- A clapper magnet in a contactor must pull harder from the moment when its main contacts touch. This part gives the flux a short path into the armature over that last travel.
- It sits on a flat steel pole disc, 60 mm across, and is held by an M8 bolt on the magnet's axis.
- The armature is 6 mm thick, with a 29 mm eye that opens to 31 mm at its underside. It swings about a shaft 105 mm away.
- Underside above the disc: about 4.5 mm as the contacts touch, 0.5 mm when closed.
- The eye's centre lies about 0.5 mm toward the shaft as it reaches 6 mm above the disc, and 0.2 mm away from the shaft when closed.
- The two must never rub in 2.5 million closings; the position must be adjustable at assembly.
- Dusty indoor air, 40 °C. 2,000 a year.

When the contacts touch, a flat pole would still face a 4.5 mm gap. A steel boss 6 mm high is by then 1.5 mm inside the armature's eye, so flux can cross a side gap of about 1 mm instead.

Its diameter is 27 mm in the 29 mm eye. That leaves 1 mm all round, of which the swing takes about 0.2 mm on either side. A boss of 28 mm would leave only about 0.3 mm. The upper edge has a 1 mm chamfer, where the tilted eye comes past first.

At 6 mm the boss also stays within the closed armature, whose top is 6.5 mm above the disc. The 9 mm hole lets it shift 0.5 mm either way on its M8 bolt, so it can be centred before tightening.

S235 carries the flux. The round shape is turned, drilled and parted from bar, and the second face is turned to seat flat on the disc.

The model, in build123d:

```python
"""Pole boss. Enters the armature's eye as the contacts touch, which adds pull; its clearance hole lets it be centred."""

from math import radians, sin, tan
from build123d import *

EDGE = 0.4
CLEAR = {3: 3.4, 4: 4.5, 5: 5.5, 6: 6.6, 8: 9, 10: 11}  # clearance holes
BOSS_D = 27
BOSS_T = 6
BOSS_EDGE = 1


def outline(corners):
    """A face from its corners (a, b) or (a, b, radius)."""
    points, arcs, edges = [Vector(*c[:2]) for c in corners], [], []
    for corner, before, p, after in zip(corners, points[-1:] + points, points, points[1:] + points):
        back, on, r = (before - p).normalized(), (after - p).normalized(), sum(corner[2:])
        half = radians(back.get_angle(on)) / 2
        arcs.append((p + back * (r / tan(half)), p + (back + on).normalized() * (r / sin(half) - r), p + on * (r / tan(half))))
    for (_, _, last), (start, middle, end) in zip(arcs[-1:] + arcs, arcs):
        if (start - last).length > 1e-6:
            edges.append(Edge.make_line(last, start))
        if (end - start).length > 1e-6:
            edges.append(Edge.make_three_point_arc(start, middle, end))
    face = Face(Wire(edges))
    return face if face.normal_at().Z > 0 else -face


def turned(corners):
    with BuildPart() as part:
        revolve(Plane.XZ * outline(corners), Axis.Z)
    return part.part


r = BOSS_D / 2

result = turned([(CLEAR[8] / 2, 0), (r - EDGE, 0), (r, EDGE), (r, BOSS_T - BOSS_EDGE), (r - BOSS_EDGE, BOSS_T), (CLEAR[8] / 2, BOSS_T)])
```
